- In a piezo stick-slip strut, grips a straight rod: carries it on the slow stroke, slips on the fast return. Also guides the rod's lower end.
- Datum: top of the piezo ring stack (Ø8 mm, bore Ø4.5, 7 high). The stack stands on a 1.5 mm deck with a Ø4 hole.
- Rod: Ø2.45 mm, hard coated. Its tip travels from 8.7 to 2.5 mm below the datum, and a light beam must reach it from below.
- A clip 0.8 mm thick, opened to 4.6 mm, squeezes with 33 N; at a friction of 0.2 the rod slips at 13 N.
- Under the deck, a disc spring (bore Ø4.2, 0.45 high) and an M4 × 0.5 nut, 2.4 high, must draw clamp and stack together with 130 N.
- Room above the datum: Ø8.8 and 4.5 mm high, narrowing to Ø6.4 from 3.8 mm.
- Cold stroke: 0.95 µm.
- 4 K to 300 K, vacuum, non-magnetic, no grease; 360 a year.

The jaws must give sideways but not along the rod, where the whole stroke is 0.95 µm. Each jaw therefore stands on a leaf hinge 0.3 mm thick and 1.5 mm tall. Along the rod, 13 N stretches the pair by 13 × 1.5 / (2 × 1.0 mm² × 131,000 MPa) = 0.07 µm. Bending adds more: the leaves stand 0.63 mm outside the rod's surface, so each jaw's 6.5 N loads its leaf with 4.1 N·mm. The rod props the jaw 0.8 mm above the leaf, which leaves an effective bending length of 0.11 mm; the jaw tips by 4.1 × 0.11 / (131,000 × 0.0075 mm⁴) = 0.00046 rad, or 0.3 µm at the rod. At the slip limit the jaws thus give nearly 0.4 µm, and over half the stroke is left. Sideways, leaves twice as thick would be eight times stiffer and take more grip from the rod wherever a jaw has to close a small gap.

Beryllium copper is springy and non-magnetic. The piece is turned, then wire-eroded, so every cut runs straight through.

The clip's groove is level with the jaws' short lands, so its force goes straight into the rod.

A hollow stem passes through stack and deck to the nut. It is Ø3.98 in the Ø4 hole, which centres the jaws. Its Ø2.7 bore lets the light up. At the thread root, 130 N over 3.3 mm² is 39 MPa. A Ø4.4 pilot centres the stack.

In the foot, 2 mm of Ø2.5 bore guides the rod.

CAD program (build123d, mm):

```python
"""Jaw clamp. Two jaws on leaf hinges: they carry the rod along on the stack's slow ramp and slip on its fast one.

The hollow stem centres them in the deck, draws their foot down on the stack and is the runner's tail bearing."""

from build123d import *

LOCATING = 0.02
EDGE = 0.2
RUNNER_PLAY = 0.05
RUNNER_D = 2.5
STACK_D = 8
STEM_D = 4
STEM_L = 11.5
STEM_BORE = 2.7
TAIL_L = 2
PILOT_D = 4.4
PILOT_L = 0.5
JAW_FOOT, JAW_Z, JAW_H, JAW_D, JAW_GAP, JAW_LAND, HINGE_Y, HINGE_T = 0.8, 2.3, 4, 5, 2, 0.4, 1.7, 0.3
GROOVE_D, GROOVE_Z, GROOVE_W = 4.6, 2.7, 0.85
CLIP_T = 0.8


def section(*points):
    """Half section of a round piece, from (diameter, z) points."""
    with BuildSketch(Plane.XZ) as half:
        Polygon(*[(d / 2, z) for d, z in points], align=None)
    return half.sketch


STEM_OUTSIDE = [(STEM_D - 3 * EDGE, -STEM_L), (STEM_D - LOCATING, 1.5 * EDGE - STEM_L), (STEM_D - LOCATING, -PILOT_L),
                (PILOT_D, -PILOT_L), (PILOT_D, 0), (STACK_D, 0)]
GRIP_Z = GROOVE_Z + CLIP_T / 2  # the jaws bear on short lands level with their spring
JAW_SLOT = [(HINGE_Y, JAW_H + 1), (HINGE_Y, 2 * GRIP_Z - JAW_Z), (JAW_GAP / 2, GRIP_Z + JAW_LAND / 2), (JAW_GAP / 2, GRIP_Z - JAW_LAND / 2),
            (HINGE_Y, JAW_Z), (HINGE_Y, JAW_FOOT)]
JAW_CUTS = [JAW_SLOT + [(-y, z) for y, z in reversed(JAW_SLOT)],  # between the jaws, then outside each leaf hinge
            *[[(side * y, z) for y, z in ((HINGE_Y + HINGE_T, JAW_FOOT), (STACK_D, JAW_FOOT), (STACK_D, JAW_Z), (HINGE_Y + HINGE_T, JAW_Z))] for side in (1, -1)]]

groove = (JAW_D, GROOVE_Z), (GROOVE_D, GROOVE_Z), (GROOVE_D, GROOVE_Z + GROOVE_W), (JAW_D, GROOVE_Z + GROOVE_W)
with BuildPart() as clamp:
    revolve(section((0, -STEM_L), *STEM_OUTSIDE, (STACK_D, JAW_FOOT), (JAW_D, JAW_FOOT), *groove, (JAW_D, JAW_H), (0, JAW_H)), Axis.Z)
    Hole((RUNNER_D - RUNNER_PLAY) / 2)
    with Locations(Pos(0, 0, -STEM_L) * Rot(180, 0, 0)):  # running fit in the foot, clear below it
        CounterBoreHole(RUNNER_D / 2, STEM_BORE / 2, STEM_L + JAW_FOOT - TAIL_L, STEM_L + JAW_Z)
    for cut in JAW_CUTS:
        with BuildSketch(Plane.YZ):
            Polygon(*cut, align=None)
        extrude(amount=STACK_D, both=True, mode=Mode.SUBTRACT)

result = clamp.part
```
